A gearbox drives a rover's wheel shaft through this part, which must pass torque only, since the gearbox's bearings may not carry wheel loads. Both shafts are 14 mm in diameter and face each other on one axis 1 mm apart, each with a 5 × 5 × 25 mm key, the two keys in line; the shoulders behind the shaft ends are 61 mm apart. The surrounding bore is 40 mm. Torque is 40 N m for long spells and 60 N m at peak, in both directions, at down to −30 °C. Twelve are made a year.

At 60 N m each key is pushed with 60 / 0.007 = 8.6 kN. About 20 mm of straight key length stands 2 mm into the coupling, so the flank sees 214 MPa. That leaves 6061 aluminium hardly any margin under a reversing torque, and suits heat-treated 42CrMo4.

The part is a plain sleeve, 28 mm outside. Over the keyway 4.7 mm of wall remains, and torsion in the full section is only 15 MPa.

A length of 60.4 mm between shoulders 61 mm apart leaves 0.6 mm of end float. The sleeve is held by nothing else, so it can't push on the gearbox, yet it can't slide off either key.

One keyway runs the full length, 5 mm wide and 2.3 mm deep. It is broached in a single pass line, so both keys share the same flank. The sleeve is turned and reamed from bar, with lead-ins at both ends, and blackened against rust.

The model, in OpenSCAD:

```openscad
// Coupling. A keyed sleeve that floats between gearbox and wheel shaft

$fn = 96;
eps = 0.01;

LEAD_IN = 0.6;
STUB_D = 14;
STUB_KEY = [5, 5, 3, 2.3];
COUPLING_D = 28;
COUPLING_L = 60.4;


module ring(bore, outside, length, edge = LEAD_IN) {
    r = bore / 2;
    R = outside / 2;
    rotate_extrude()
        polygon([
            [r + edge, 0], [R - edge, 0],
            [R, edge], [R, length - edge],
            [R - edge, length], [r + edge, length],
            [r, length - edge], [r, edge]
        ]);
}


difference() {
    ring(STUB_D, COUPLING_D, COUPLING_L);
    translate([0, -STUB_KEY[0] / 2, -eps])
        cube([STUB_D / 2 + STUB_KEY[3], STUB_KEY[0], COUPLING_L + 2 * eps]);
}
```
